Each stator tooth of a 200 V servo motor needs insulating before it is wound. Two equal halves are pushed on from the ends. Design the half.

Datum: the motor's axis, x along the tooth, and the tooth's end face as height zero. The tooth is 14 wide between x = 54.5 and the yoke at 70.5, and 42 long. The next tooth's space begins 15° either side of x. The coil has 240 turns of 0.56 wire and rises up to 9.7 above the end face. Slot paper covers the joint between the halves.

At the rear end a circuit board lies 10.5 above the tooth. It takes two knurled 1.2 mm pins, 10 long, at x = 72, y = ±11.5. The coil's ends are wrapped round these pins and soldered, and everything is later potted in epoxy.

Quantity: 96,000 a year.

At 96,000 a year this is a moulding. PBT with 30 % glass is a stiff insulator that stands the soldering of the pins, and the V0 grade resists fire.

The half is a cap on the tooth's end with two skirts down the slots. Each skirt is 20.9 long, so two halves never meet before they seat on the 42 mm core. Skirts and cheeks are 1.25 thick at the root, which leaves the slot to the copper; draft thins the skirts to 0.89 at their tips. The cap's outer corners have a radius of 1.85, so the wire bends gently. A small round relief inside clears the tooth's sharp edges and keeps the wall even there.

Cheeks 10.5 high hold the coil in and carry the board. Two bosses, 7 high, take the pins in holes 4 deep and 0.01 tight, where the knurl holds them, and the pins then reach through the board. Notches of 1.6 in the cheek let the wire's ends out.

Both halves have the bosses, so one mould serves both ends. Draft is 0.5 degrees.

The model, in FreeCAD:

```python
"""Insulator. Half a bobbin: its cap lies on the tooth's end at z = 0, its skirts line the slots. The rear half carries the coil's two terminal pins."""

import math
import FreeCAD as App
import Part
from FreeCAD import Vector

CORE_L = 42
TEETH = 12
TOOTH_W = 14
TOOTH_NECK = 54.5
YOKE_FLAT = 70.5
LINER, LINER_R, CHEEK_H, LINER_PLAY = 1.25, 0.6, 10.5, 0.1
LINER_CAP = LINER + LINER_R  # also the outside radius of the bobbin's corners
COIL_GAP = 0.35
TERMINAL_D = 1.2
TERMINAL_DEPTH = 4
TERMINAL_PRESS = 0.01
TERMINAL_X = 72
TERMINAL_Y = 11.5
TERMINAL_BOSS_W = 3.6
TERMINAL_BOSS_H = 7
WIRE_NOTCH_W = 1.6
TERMINALS = [(TERMINAL_X, s * TERMINAL_Y) for s in (-1, 1)]


def lean(depth, degrees):
    """What a drafted wall loses over that depth."""
    return depth * math.tan(math.radians(degrees))


def outline(corners, z, inset=0):
    """Wire through right-angled corners (x, y, radius), counterclockwise, moved inwards by inset."""
    points = [Vector(x, y, z) for x, y, _ in corners]
    arcs = []
    for i, (_, _, r) in enumerate(corners):
        before = (points[i] - points[i - 1]).normalize()
        after = (points[(i + 1) % len(points)] - points[i]).normalize()
        turn = before.cross(after).z  # 1 at an outside corner, -1 at an inside one
        inwards = after - before
        p = points[i] + inwards * (inset * turn)
        if r:
            r -= inset * turn
        arcs.append((r, p - before * r, p + inwards * (r * (1 - math.sqrt(0.5))), p + after * r))
    edges = []
    for i, (r, start, middle, end) in enumerate(arcs):
        edges.append(Part.LineSegment(arcs[i - 1][3], start).toShape())
        if r:
            edges.append(Part.Arc(start, middle, end).toShape())
    return Part.Wire(edges)


def drafted(corners, z0, z1, degrees):
    """Solid from z0 to z1 that narrows towards z1."""
    return Part.makeLoft([outline(corners, z0), outline(corners, z1, lean(abs(z1 - z0), degrees))], True, True)


def rectangle(x0, x1, y, width, r=0):
    """Corners of a rectangle from x0 to x1, centred on y."""
    low, high = y - width / 2, y + width / 2
    return [(x0, low, r), (x1, low, r), (x1, high, r), (x0, high, r)]


SEAM = 180 / TEETH
LINER_X = TOOTH_NECK + LINER_PLAY, YOKE_FLAT - LINER_PLAY
COIL_X = LINER_X[0] + LINER, LINER_X[1] - LINER
LINER_Y = TOOTH_W / 2 + LINER_PLAY, TOOTH_W / 2 + LINER_PLAY + LINER
CHEEK_Y = [lean(x, SEAM) - COIL_GAP for x in (LINER_X[0], COIL_X[1])]
SKIRT_L = CORE_L / 2 - 0.1
TERMINAL_BOSS_X = TERMINAL_X + TERMINAL_BOSS_W / 2

# the cheeks
cheeks = []
t = lean(CHEEK_H, 0.5)
for x, y in zip((LINER_X[0], COIL_X[1]), CHEEK_Y):
    cheek = Part.makeWedge(x, 0, -y, -y + t, x + t, x + LINER, CHEEK_H, y, y - t, x + LINER - t)
    cheek.rotate(Vector(0, 0, 0), Vector(1, 0, 0), 90)  # the wedge narrows along its y
    cheeks.append(cheek)

# the cap
x = COIL_X[0] - LINER / 2
y = LINER_Y[1] - LINER_CAP
c = LINER_CAP * math.sqrt(0.5)
cap = Part.Face(Part.Wire([
    Part.LineSegment(Vector(x, -LINER_Y[1], 0), Vector(x, LINER_Y[1], 0)).toShape(),
    Part.Arc(Vector(x, LINER_Y[1], 0), Vector(x, y + c, c), Vector(x, y, LINER_CAP)).toShape(),
    Part.LineSegment(Vector(x, y, LINER_CAP), Vector(x, -y, LINER_CAP)).toShape(),
    Part.Arc(Vector(x, -y, LINER_CAP), Vector(x, -y - c, c), Vector(x, -LINER_Y[1], 0)).toShape(),
])).extrude(Vector(COIL_X[1] - COIL_X[0] + LINER, 0, 0))
part = cap.fuse(cheeks).removeSplitter()
# where the cap meets the cheeks
part = part.makeFillet(LINER_R, [e for e in part.Edges
                                 if e.BoundBox.XLength < LINER_R and LINER_R < e.CenterOfMass.z < LINER_CAP + 0.1])

c = LINER_R * math.sqrt(0.5)
for y in (LINER_Y[0] - LINER_R, LINER_R - LINER_Y[0]):  # reliefs: the radius between cap and skirt clears the tooth's edges
    x0, x1 = COIL_X[0] + LINER_R, COIL_X[1] - LINER_R
    relief = Part.Face(Part.Wire([
        Part.LineSegment(Vector(COIL_X[0], y, 0), Vector(COIL_X[1], y, 0)).toShape(),
        Part.Arc(Vector(COIL_X[1], y, 0), Vector(x1 + c, y + c, 0), Vector(x1, y + LINER_R, 0)).toShape(),
        Part.LineSegment(Vector(x1, y + LINER_R, 0), Vector(x0, y + LINER_R, 0)).toShape(),
        Part.Arc(Vector(x0, y + LINER_R, 0), Vector(x0 - c, y + c, 0), Vector(COIL_X[0], y, 0)).toShape(),
    ])).revolve(Vector(0, y, 0), Vector(1, 0, 0), 360)
    part = part.cut(relief)

# the skirts
skirt = drafted([(LINER_X[0], LINER_Y[0], LINER_CAP), (LINER_X[1], LINER_Y[0], LINER_CAP), (LINER_X[1], CHEEK_Y[1], 0), (COIL_X[1], CHEEK_Y[1], 0),
                 (COIL_X[1], LINER_Y[1], LINER_R), (COIL_X[0], LINER_Y[1], LINER_R), (COIL_X[0], CHEEK_Y[0], 0), (LINER_X[0], CHEEK_Y[0], 0)],
                0, -SKIRT_L, 0.5)
part = part.fuse([skirt, skirt.mirror(Vector(0, 0, 0), Vector(0, 1, 0))]).removeSplitter()

# the terminals' bosses
bosses = [drafted(rectangle(COIL_X[1] + LINER / 4, TERMINAL_BOSS_X, y, TERMINAL_BOSS_W, 0.5), 0, TERMINAL_BOSS_H, 0.5)
          for _, y in TERMINALS]
part = part.fuse(bosses).removeSplitter()
for x, y in TERMINALS:
    part = part.cut(Part.makeCylinder((TERMINAL_D - TERMINAL_PRESS) / 2, TERMINAL_DEPTH,
                                      Vector(x, y, TERMINAL_BOSS_H - TERMINAL_DEPTH)))

for _, y in TERMINALS:  # the wire's ends pass the cheek
    part = part.cut(drafted(rectangle(COIL_X[1] - 2 * LINER, COIL_X[1] + 2 * LINER, y, WIRE_NOTCH_W),
                            TERMINAL_BOSS_H, CHEEK_H, -1))

result = part.removeSplitter()
Part.show(result)
```
